The torque of a powered knee passes through a glass-epoxy leaf spring, 50 mm wide and 8 mm thick. Its upper end lies in a channel of a cross plate, and your part presses it in. The leaf must not be drilled.

Take the centre of the channel as datum. The plate is 42 mm high, and the leaf is free to bend from its lower edge down. The lands beside the channel are 7.8 mm high, so the leaf stands 0.2 mm proud. They have four M5 threads, 12 mm deep, at 30.5 mm to either side and 14.5 mm up and down. Other screws, with 8.5 mm heads, stand at 54 mm to either side.

At the peak the leaf's tip carries 924 N, fore or aft, 160 mm below the plate. Make it light, as it swings with the leg. Two a year.

About the plate's centre the tip's force makes 924 N x 181 mm = 167 N m, which tries to rock the leaf out of its channel. Height helps most here, because the edge pressure falls with its square. So the clamp covers the full 42 mm, and the edge pressure from rocking is 11 MPa. Four M5 at about 6.4 kN press with 12 MPa on average, or less if the plate bends down onto the lands, so the grip is to be tested. It must not go lower, or the leaf's free length would shrink.

The plate is 73 mm wide, enough to carry the screws at 30.5 mm and still clear the heads beside it. It is 7 mm thick, in 7075-T6. Counterbores 2 mm deep lower the screw heads.

On the front, four triangular pockets, 2.5 mm deep between crossed ribs, save about 9 g. The back stays flat, since it bears on the leaf. Milling the ribbed face first and facing the back to thickness takes two set-ups.

The model, in build123d:

```python
"""Leaf clamp."""

import math
from build123d import *

CLEAR = {2: 2.4, 3: 3.4, 4: 4.5, 5: 5.5, 6: 6.6}
COUNTERBORE = {3: 6.5, 4: 7.5, 5: 9.5, 6: 11}
ARM_TOP = 18
ARM_LOW = -24
CLAMP_WIDE = 73
CLAMP_THICK = 7
CLAMP_SCREW_Z = 30.5
CLAMP_SCREW_Y = 14.5
CLAMP_SINK = 2
CLAMP_PANEL, CLAMP_RIB, CLAMP_POCKET_DEEP = (46, 36), 3, 2.5
CLAMP_SCREWS = [(a * CLAMP_SCREW_Z, b * CLAMP_SCREW_Y) for a in (-1, 1) for b in (-1, 1)]
FLIP = Rot(180, 0, 0)
FACING = {"+x": Rot(0, 90, 0), "-x": Rot(0, -90, 0), "+y": Rot(-90, 0, 0), "-y": Rot(90, 0, 0), "+z": Rot(0, 0, 0), "-z": FLIP}


def outline(points):
    """A polygon; a third number rounds that corner."""
    corners = [Vector(p[0], p[1]) for p in points]
    turning = sum(a.cross(b).Z for a, b in zip(corners, corners[1:] + corners[:1]))
    face = Face(Wire.make_polygon(corners if turning > 0 else corners[::-1]))
    for corner, point in zip(corners, points):
        if len(point) > 2 and point[2]:
            face = face.fillet_2d(point[2], [face.vertices().sort_by_distance(corner)[0]])
    return face


def section(points):
    """The half section of a turned piece, from (diameter, z) pairs; a third number chamfers that corner."""
    return Face(Wire.make_polygon([(r, 0, z) for r, z in chamfered(points)]))


def chamfered(points):
    flat, out = [Vector(p[0] / 2, p[1]) for p in points], []
    for k, (point, corner) in enumerate(zip(points, flat)):
        ends = [flat[k - 1], flat[(k + 1) % len(flat)]]
        out += [corner + (end - corner).normalized() * point[2] for end in ends] if len(point) > 2 else [corner]
    return [(p.X, p.Y) for p in out]


def panel_pockets(size, rib, corner):
    """The four triangles between the rim of a panel and its crossed ribs."""
    w, h = size[0] / 2, size[1] / 2
    dx, dy = rib / 2 * math.hypot(w, h) / h, rib / 2 * math.hypot(w, h) / w
    ends = [[(s * dx, 0), (s * w, h - dy), (s * w, dy - h)] for s in (-1, 1)] + [[(0, s * dy), (w - dx, s * h), (dx - w, s * h)] for s in (-1, 1)]
    return [outline([(*p, corner) for p in triangle]) for triangle in ends]


def places(points, z, facing="+z"):
    return [Pos(x, y, z) * FACING[facing] for x, y in points]


def bored(*points):
    """Takes a turned hollow out, down from each current location."""
    add(Solid.revolve(section([(0, points[0][1]), *points, (0, points[-1][1])][: len(points) + 1 + bool(points[-1][0])]), 360, Axis.Z), mode=Mode.SUBTRACT)


def counterbored(d, sink, deep):
    bored((COUNTERBORE[d], 0), (COUNTERBORE[d], -sink), (CLEAR[d], -sink), (CLEAR[d], -deep))


with BuildPart() as clamp:
    with BuildSketch():
        RectangleRounded(CLAMP_WIDE, ARM_TOP - ARM_LOW, 4)
    extrude(amount=CLAMP_THICK)
    with BuildSketch(Plane.XY.offset(CLAMP_THICK)):
        add(panel_pockets(CLAMP_PANEL, CLAMP_RIB, 2))
    extrude(amount=-CLAMP_POCKET_DEEP, mode=Mode.SUBTRACT)
    with Locations(places(CLAMP_SCREWS, CLAMP_THICK)):
        counterbored(5, CLAMP_SINK, CLAMP_THICK)

result = clamp.part
```
